- Lets the shin cuff of a leg exoskeleton slide and tilt on its rod while it is being fitted, then locks it there.
- Datum: the rod's axis and the outer side face of the cuff's block.
- Rod: 12 mm aluminium. It ends 2 mm beyond the block's inner face; 60 mm are free on the outer side.
- Block: 22 mm wide, with an 18 mm bore right through.
- An M5 hand-lever stud enters the bore from the front, at mid-width, and presses inwards.
- Load: the shin pushes across the rod with about 100 N each stride, and up to 400 N in a stumble.
- The rod must not be scored. No lubricant.
- Four are wanted each year.

A steel stud pressing straight on an aluminium rod would mark it, and the next setting would fall back into the mark. So a plastic sleeve goes between them. Acetal slides dry and turns cleanly from bar.

The bore is 12.1 mm and the outside 17.9 mm, which leaves a 2.9 mm wall and an easy fit on both sides. A 1.6 mm slit runs the full length, a quarter turn from the stud, so the sleeve closes round the rod when the stud presses.

The body fills the block's 22 mm. A 20 mm flange, 1.5 mm thick, rests on the outer face, where there is room, and stops the bush from passing through. The far end is chamfered for entry. The flange stands outside the bore, with no block around it, so the body alone carries the load: at 400 N the pressure is 400 / (12 × 22) = 1.5 MPa, which is low for acetal.

The part in build123d (millimetres):

```python
"""Cuff bush. z runs along the rod, from the block's outer face inward. Slit along its +y side, so that the hand lever's stud, which presses along x, closes it on the rod."""

import math
from build123d import *

SLIT_W = 1.6
ROD_D = 12
BLOCK_W = 22
CUFF_BUSH_D, CUFF_BUSH_FLANGE, CUFF_BUSH_T = 18, 20, 1.5
GAUGE = 1e-6


def sin(a):
    return math.sin(math.radians(a))


def cos(a):
    return math.cos(math.radians(a))


def rounded(*corners):
    """A face through corners (x, y), or (x, y, radius) where they are rounded."""
    points, ends, edges = [Vector(*c[:2]) for c in corners], [], []
    for k, corner in enumerate(corners):
        at, radius = points[k], corner[2] if len(corner) > 2 else 0
        back, on = (points[k - 1] - at).normalized(), (points[(k + 1) % len(points)] - at).normalized()
        half = back.get_angle(on) / 2
        run = radius * cos(half) / sin(half)
        ends.append((at + back * run, at + (back + on).normalized() * (radius / sin(half) - radius) if radius else None, at + on * run))
    for (start, middle, end), (following, _, _) in zip(ends, ends[1:] + ends[:1]):
        if middle is not None:
            edges.append(Edge.make_three_point_arc(start, middle, end))
        if (following - end).length > GAUGE:
            edges.append(Edge.make_line(end, following))
    face = Face(Wire(edges))
    return face if face.normal_at().Z > 0 else -face


with BuildPart() as bush:
    with BuildSketch(Plane.XZ):
        add(rounded((ROD_D / 2 + 0.05, -CUFF_BUSH_T), (CUFF_BUSH_FLANGE / 2, -CUFF_BUSH_T), (CUFF_BUSH_FLANGE / 2, 0), (CUFF_BUSH_D / 2 - 0.05, 0), (CUFF_BUSH_D / 2 - 0.05, BLOCK_W - 0.5),
                    (CUFF_BUSH_D / 2 - 0.55, BLOCK_W), (ROD_D / 2 + 0.05, BLOCK_W)))
    revolve(axis=Axis.Z)
    Box(SLIT_W, CUFF_BUSH_FLANGE, 3 * BLOCK_W, align=(Align.CENTER, Align.MIN, Align.CENTER), mode=Mode.SUBTRACT)

result = bush.part
```
